A 48 V power supply, 215 mm long and 0.76 kg, has threads only in its underside, but it must be removable from above once the machine is built. We need a pair of parts that stay on the supply and let it be screwed down from the top.

Measured from the supply's middle, along its length: on each of two lines 50 mm apart, the case has M4 threads at ±75 mm. Screws may enter it by 3 mm at most, or they touch the circuit. The flat mounting plate below has M4 threads, 5 mm deep, at ±113 mm on the same lines. The rear panel stands 123.5 mm from the middle. The supply should sit low and flat.

Dry cabinet, 600 pieces a year.

One flat strip under each line of threads does it. It is screwed to the case from below and to the plate from above, at ends that stick out past the case.

Thickness is the size that matters. The lower screws must be flush with the underside, and an M4 countersunk head is 2.5 mm high, so a 2 mm strip can't hide it. With 3 mm, a standard M4 x 6 enters the case by exactly the 3 mm allowed. That leaves nothing for tolerance: the screw alone may be 0.24 mm too long, and would then touch the circuit. So the strip is 4 mm thick. The same screw then enters by 2 mm, nearly three turns of thread, which is plenty for 0.76 kg on four screws.

The strip is 240 mm long. Its outer holes lie 5.5 mm beyond the case, which lets a 7.6 mm button head pass with 1.7 mm to spare, and the end stays 3.5 mm off the rear panel. A width of 16 mm leaves 3.5 mm beside each countersink.

It is laser cut from aluminium 5052-H32, drilled and countersunk in a jig, then tumbled to take off the burrs.

The model, in OpenSCAD:

```openscad
// Supply strap.

$fn = 96;

SIDES = [-1, 1];
MOTOR_SUPPLY_HOLES = 150;
// under the motor supply, which is unscrewed from above and leaves by the rear
STRAP_L = 240;
STRAP_W = 16;
STRAP_T = 4;        // an M4 x 6 enters the supply by 2, of the 3 allowed
STRAP_R = 3;
STRAP_HOLES = 226;
SUNK_HEAD = 8.96;  // M4
CLEARANCE = 4.5;   // M4
eps = 0.01;

module pair(dx) {
    for (s = SIDES) translate([s * dx / 2, 0, 0]) children();
}

// A rectangle with corners of radius r, extruded along z.
module block(x, y, z, r) {
    linear_extrude(z) offset(r) square([x - 2 * r, y - 2 * r], center = true);
}

module bore(d, z) {
    translate([0, 0, -eps]) cylinder(d = d, h = z + 2 * eps);
}

// A 90 degree countersink, open to below.
module countersink(d) {
    translate([0, 0, -eps]) cylinder(r1 = d / 2 + eps, r2 = 0, h = d / 2 + eps);
}

module strap() {
    difference() {
        block(STRAP_L, STRAP_W, STRAP_T, STRAP_R);
        pair(MOTOR_SUPPLY_HOLES) {
            bore(CLEARANCE, STRAP_T);
            countersink(SUNK_HEAD);
        }
        pair(STRAP_HOLES) bore(CLEARANCE, STRAP_T);
    }
}

strap();
```
